- Water passage between the ball that joins a pool cleaner's tubes and its steering unit; also the axle of a deflector wheel.
- Datum: the top of the ball's collar; heights along the tubes' axis.
- Collar: bore 32.2 mm at its lower end, 32.7 mm near the top, 26 mm deep, with a square edge below it and a keyway 4.2 mm wide and 7.5 mm deep at the top. The joint is made once, by pushing, without tools.
- Deflector wheel: its sleeve, 25 mm long with a 35.5 mm bore, turns freely from 0.3 to 25.3 mm and must not escape upward.
- Steering unit: a cemented ABS socket, bore about 30 mm, 19 mm deep, with a 4.2 mm keyway. Its axis leans 9° from the tubes', toward the side of the collar's keyway, and meets it at 55.6 mm.
- Pull 30 N; twist 0.3 N m. The flow comes from tubes of 24 mm bore.
- Chlorine, sun; 30,000 a year.

Cement at one end and a snap at the other point to ABS. It must be a UV-stabilised, chlorine-resistant grade, as plain ABS turns brittle in the sun.

Slits in the tail free two arms 14 mm wide, with 0.9 mm barbs that spring out under the collar's square edge. With 0.8 mm of hold, a 30 N pull puts about 1.3 MPa on each barb (15 N on 14 × 0.8 mm). The barbs are square behind, so the joint does not come apart again. A 4 mm key at each end takes the twist.

The journal is 35 mm across. A bead of 39.4 mm starts 25.6 mm above the collar and keeps the wheel's sleeve in with 0.6 mm of end play. A second bead stands 7 mm higher.

The 9° bend lies in the outside only. Both bores run along the tubes, slightly offset, so a straight slide can leave from each end; they meet just above the bend. The lower bore is at least 26 mm and the upper about 24 mm.

CAD program (CadQuery, mm):

```python
"""Neck. It snaps into the ball for good, and traps the deflector wheel. Z runs up the tubes' axis; the top of the ball's collar lies at z = 516.4 (NECK_SEAT), with its keyway toward +X."""

import math
import cadquery as cq

DRAFT = 0.6  # degrees, on the deep faces of the mouldings
RIDGE = 0.4  # the ball is welded from two halves, drawn this far apart, as before the weld melts; it raises the collar by as much
CEMENT = 0.1
BALL_Z = 467
COLLAR_TOP = 49
COLLAR_DEPTH = 26
ARM_W, ARM_TIP, ARM_L, BARB, SLIT = 14, 4, 20, 0.9, 1.2  # the neck's two catches, square behind their lead-in
NECK_R, NECK_BORE, NECK_TAIL, NECK_TOP = 17.5, 13, 16, 572
BEADS, BEAD_R, BEAD_T = (542, 549), 19.7, 2.4
CRANK, SPIGOT_L, SPIGOT_R, SPIGOT_BORE = 9, 18, 15, 12.3  # the steering unit stands steeper than the tubes
KEY_W, KEY_H, KEY_L = 4, 1, 7


def sin(angle):
    return math.sin(math.radians(angle))


def tan(angle):
    return math.tan(math.radians(angle))


def taper(length):
    """What a face of that length leans by its draft."""
    return abs(length) * tan(DRAFT)


def turned(points):
    """A body of revolution about Z, from corners (radius, z)."""
    return cq.Workplane("XZ").polyline(points).close().revolve(360, (0, 0, 0), (0, 1, 0))


def boss(at, d, tip, root):
    """A drafted post, or a cored hole: d across at the height tip, and wider toward root."""
    return turned([(0, tip), (d / 2, tip), (d / 2 + taper(root - tip), root), (0, root)]).translate((*at, 0))


def cranked(body):
    """A body drawn upright at the origin, set on the steering unit's axis."""
    return body.rotate((0, 0, 0), (0, 1, 0), CRANK).translate((0, 0, NECK_TOP))


NECK_SEAT = BALL_Z + RIDGE + COLLAR_TOP
NECK_END = NECK_SEAT - COLLAR_DEPTH - ARM_TIP
NECK_STEP = NECK_TOP + 3  # where its two cores meet

beads = [p for z in BEADS for p in ((NECK_R, z), (BEAD_R, z + 0.1), (BEAD_R, z + BEAD_T - 0.1), (NECK_R, z + BEAD_T))]
catch, r = NECK_END + ARM_TIP, NECK_TAIL
barbs = turned(
    [(r - 1, NECK_END + 0.4), (r - 0.4, NECK_END + 0.4), (r + BARB, catch - 0.9), (r + BARB, catch - 0.2), (r - 1, catch - 0.2)]
).intersect(cq.Workplane(origin=(0, 0, NECK_END)).box(ARM_W + SLIT, 3 * r, 4 * ARM_TIP))
slits = (
    cq.Workplane(origin=(0, 0, NECK_END))
    .pushPoints([(-(ARM_W + SLIT) / 2, 0), ((ARM_W + SLIT) / 2, 0)])
    .box(SLIT, 3 * r, 2 * ARM_L)
)

neck = (
    turned(
        [
            (0, NECK_END),
            (r - 0.7, NECK_END),
            (r, catch - 1.5),
            (r, catch),
            (r + taper(COLLAR_DEPTH), NECK_SEAT),
            (NECK_R, NECK_SEAT),
            *beads,
            (NECK_R + 0.3, NECK_TOP + 5),
            (0, NECK_TOP + 5),
        ]
    )
    .edges(cq.selectors.RadiusNthSelector(-1))
    .fillet(0.8)
    .union(barbs)
    .cut(slits)
)

# the seat and spigot of the steering unit
neck = neck.cut(cranked(turned([(0, 0), (SPIGOT_R + 0.6, 0), (NECK_R + 2, -1), (NECK_R + 2, 12), (0, 12)])))
neck = neck.union(
    cranked(
        turned(
            [
                (0, -1),
                (SPIGOT_R - CEMENT + taper(SPIGOT_L), -1),
                (SPIGOT_R - CEMENT, SPIGOT_L - 1),
                (SPIGOT_R - 0.4, SPIGOT_L),
                (0, SPIGOT_L),
            ]
        )
    )
)

# keys to the ball and to the steering unit
neck = neck.union(
    cq.Workplane(origin=(NECK_R - KEY_H - 0.15, 0, NECK_SEAT - KEY_L / 2)).box(2 * KEY_H, KEY_W, KEY_L)
)
neck = neck.union(cranked(cq.Workplane(origin=(SPIGOT_R, 0, 4)).box(2 * KEY_H, KEY_W, 8)))

# The bore below and above the crank. Both are drawn along the tubes
neck = neck.cut(boss((0, 0), 2 * NECK_BORE, NECK_STEP, NECK_END - 1))
neck = neck.cut(boss((SPIGOT_L / 2 * sin(CRANK), 0), 2 * SPIGOT_BORE - 0.3, NECK_STEP, NECK_TOP + SPIGOT_L + 4))

result = neck
```
